We need the lowest plate of a 7-inch quadcopter frame, 3,000 a year. It squeezes the roots of four arms up against the main plate. Nothing lies below it but the ground, often wet and gritty.

Positions in mm from the centre line, midway between the motor rows, y towards the tail:

- M3 screws from below at (±32.5, -81.3), (±15.5, -78.2), (0, -75.3), (±32.5, 14.5), (±15.5, -4.8) and (0, -10.5).
- Arm roots 14.6 wide, along the line through each front pair of screws (10.5° ahead of sideways) and at 45° backwards through each rear outer screw.
- The electronics' four M3 screws, heads 5.7 across, must reach the main plate from below on a 30.5 square centred at y = -41.5.
- A battery strap passes over this plate there, from side to side.

In a hard landing an arm root can press down with about 425 N at its inner screw.

Only the arm roots need clamping, so the plate stops just past them and has neither nose nor tail. It is routed from 2.5 mm carbon-epoxy twill. The 425 N falls at the inner screw, whose head bears directly under the plate, so little of it has to travel through the sheet in bending.

Ten 3.2 mm holes have lead-ins on the lower face, where the screws enter. Lobes run 8.8 mm beyond the outer screws to support the arms there. Along the front arms the edge lies 4.5 mm ahead of their centre line, inside the arms' own edge.

Four 6 mm holes pass the 5.7 mm heads of the electronics' screws, so the boards come off with this plate in place. Between them, windows save mass. The sides are notched 2 mm deep for the strap, and the chamfered edges spare it and help an arm to slide in.

The model, in FreeCAD:

```python
"""Clamp plate."""

from math import cos, radians, sin, tan

import FreeCAD as App
import Part
from FreeCAD import Vector

PLATE_T = 2.5
EDGE_BREAK = 0.3  # chamfer on every routed edge: it spares wires and straps, and leads an arm in between the plates
M3_HOLE = 3.2  # ISO 273 fine: 0.2 of play
LEAD_IN = 0.3  # where a screw enters a hole
FRONT_MOTOR = (122.5, -98)
REAR_MOTOR = (116, 98)
FRONT_ANGLE = -10.5
REAR_ANGLE = 45


def on_arm(motor, angle, x):
    """The point of an arm's centre line at x."""
    return (x, motor[1] + (x - motor[0]) * tan(radians(angle)))


def beside(point, angle, along, across):
    """The point that lies along and across an arm from another."""
    a = radians(angle)
    return (point[0] + along * cos(a) - across * sin(a), point[1] + along * sin(a) + across * cos(a))


def both_sides(*points):
    return [(side * x, y) for x, y in points for side in (1, -1)]


NUT_X = 32.5
POST_X = 15.5
FRONT_NUT = on_arm(FRONT_MOTOR, FRONT_ANGLE, NUT_X)
REAR_NUT = on_arm(REAR_MOTOR, REAR_ANGLE, NUT_X)
FRONT_KEY = on_arm(FRONT_MOTOR, FRONT_ANGLE, 0)  # a screw on the centre line keys each pair of roots
REAR_KEY = (0, -10.5)
FRONT_POST = on_arm(FRONT_MOTOR, FRONT_ANGLE, POST_X)
REAR_POST = (POST_X, -4.8)
NUTS = [*both_sides(FRONT_NUT, REAR_NUT), FRONT_KEY, REAR_KEY]
MIDDLE_POSTS = both_sides(FRONT_POST, REAR_POST)
WAIST_HALF = 21
STRAP_HALF = 19
STRAP_FLAT = 8
STRAP_FOOT = 10.5
LOBE_REACH = 8.8  # beyond the nut: 83 across the lobes
LOBE_HALF = 7.3
LOBE_R = 6
CLAMP_FRONT_HALF = 4.5  # the clamp plate stands back from the front arms' leading edges
CLAMP_FRONT_R = 3.5
CLAMP_REAR_Y = 3
STACK_Y = -41.5
STACK_PITCH = 30.5  # flight controller standard, 30.5 x 30.5 for M3
STACK_ACCESS_D = 6  # passes the heads of the stack screws
WINDOW_X = 9.4
WINDOW_R = 1.2
SIDE_WINDOW = [(3.9, 0, 2), (WINDOW_X, -8.4, WINDOW_R), (WINDOW_X, 8.4, WINDOW_R)]
FAN_WINDOW = [(0, 2.1, WINDOW_R), (5.2, 10.1, WINDOW_R), (0, 11.5, 10), (-5.2, 10.1, WINDOW_R)]
WING_WINDOW = [(2.3, 15.3, WINDOW_R), (WINDOW_X, 13.9, WINDOW_R), (WINDOW_X, 26.1, WINDOW_R)]
STACK_GROUP = (STACK_Y, "side fan wing", "fan wing")


def rounded(corners):
    """A polygon with a radius at each corner: straights and tangent arcs."""
    points = [Vector(x, y, 0) for x, y, _ in corners]
    bends = []
    for before, corner, after, (_, _, radius) in zip(points[-1:] + points, points, points[1:] + points, corners):
        way_in, way_out = (corner - before).normalize(), (after - corner).normalize()
        half_turn = way_in.getAngle(way_out) / 2
        setback = radius * tan(half_turn)
        middle = corner + (way_out - way_in).normalize() * (radius / cos(half_turn) - radius)
        bends.append((corner - way_in * setback, middle, corner + way_out * setback))
    edges = []
    for (start, middle, end), following in zip(bends, bends[1:] + bends):
        edges.append(Part.Arc(start, middle, end).toShape())
        edges.append(Part.LineSegment(end, following[0]).toShape())
    return Part.Face(Part.Wire(edges))


def flipped(corners, x_side=1, y_side=1):
    """Corners mirrored in x or y, still running anticlockwise."""
    return [(x * x_side, y * y_side, r) for x, y, r in corners][:: x_side * y_side]


def symmetric(half):
    """A plate's outline from the corners of its +x half, nose first."""
    return rounded(half + flipped([c for c in half if c[0]], x_side=-1))


def windows(groups):
    """Rounded triangles that leave X-shaped webs."""
    motif = {
        "side": [SIDE_WINDOW, flipped(SIDE_WINDOW, x_side=-1)],
        "fan": [FAN_WINDOW],
        "wing": [WING_WINDOW, flipped(WING_WINDOW, x_side=-1)],
    }
    pattern = []
    for y, aft, ahead in groups:
        shapes = [w for name in aft.split() for w in motif[name]]
        shapes += [flipped(w, y_side=-1) for name in ahead.split() for w in motif[name]]
        pattern += [rounded(corners).translated(Vector(0, y, 0)) for corners in shapes]
    return pattern


def along_arm(nut, angle, across, x=None, y=None):
    """The point at x, or at y, on an edge that runs beside an arm's centre line: ahead of it (-) or behind (+)."""
    start = beside(nut, angle, 0, across)
    if x is None:
        x = start[0] + (y - start[1]) / tan(radians(angle))
    return on_arm(start, angle, x)


def sandwich_side():
    """The corners that both lower plates share: front lobe, waist with its strap notch, rear lobe."""
    return [
        (*beside(FRONT_NUT, FRONT_ANGLE, LOBE_REACH, LOBE_HALF), LOBE_R),
        (*along_arm(FRONT_NUT, FRONT_ANGLE, LOBE_HALF, x=WAIST_HALF), 18),
        (WAIST_HALF, STACK_Y - STRAP_FOOT, 3),
        (STRAP_HALF, STACK_Y - STRAP_FLAT, 3),
        (STRAP_HALF, STACK_Y + STRAP_FLAT, 3),
        (WAIST_HALF, STACK_Y + STRAP_FOOT, 3),
        (*along_arm(REAR_NUT, REAR_ANGLE, -LOBE_HALF, x=WAIST_HALF), 16),
        (*beside(REAR_NUT, REAR_ANGLE, LOBE_REACH, -LOBE_HALF), LOBE_R),
    ]


def screw_holes(points, z, down=True):
    """M3 clearance holes with a lead-in at height z, for screws that go down or up."""
    way = Vector(0, 0, -1 if down else 1)
    holes = []
    for x, y in points:
        entry = Vector(x, y, z)
        lead_in = Part.makeCone(M3_HOLE / 2 + LEAD_IN, M3_HOLE / 2, LEAD_IN, entry, way)
        holes.append(lead_in.fuse(Part.makeCylinder(M3_HOLE / 2, PLATE_T, entry + way * LEAD_IN, way)))
    return holes


def break_edges(plate):
    return plate.makeChamfer(EDGE_BREAK, [e for e in plate.Edges if e.BoundBox.ZLength < 0.001])


half = [
    (*along_arm(FRONT_NUT, FRONT_ANGLE, -CLAMP_FRONT_HALF, x=0), 30),
    (*beside(FRONT_NUT, FRONT_ANGLE, LOBE_REACH, -CLAMP_FRONT_HALF), CLAMP_FRONT_R),
    *sandwich_side(),
    (*beside(REAR_NUT, REAR_ANGLE, LOBE_REACH, LOBE_HALF), LOBE_R),
    (*along_arm(REAR_NUT, REAR_ANGLE, LOBE_HALF, y=CLAMP_REAR_Y), 12),
]
up = Vector(0, 0, PLATE_T)
plate = symmetric(half).extrude(up)
plate = plate.cut([window.extrude(up) for window in windows([STACK_GROUP])])
stack = both_sides((STACK_PITCH / 2, STACK_Y - STACK_PITCH / 2), (STACK_PITCH / 2, STACK_Y + STACK_PITCH / 2))
plate = plate.cut([Part.makeCylinder(STACK_ACCESS_D / 2, PLATE_T, Vector(x, y, 0)) for x, y in stack])
plate = break_edges(plate)
plate = plate.cut(screw_holes(NUTS + MIDDLE_POSTS, 0, down=False))

result = plate
Part.show(result)
```
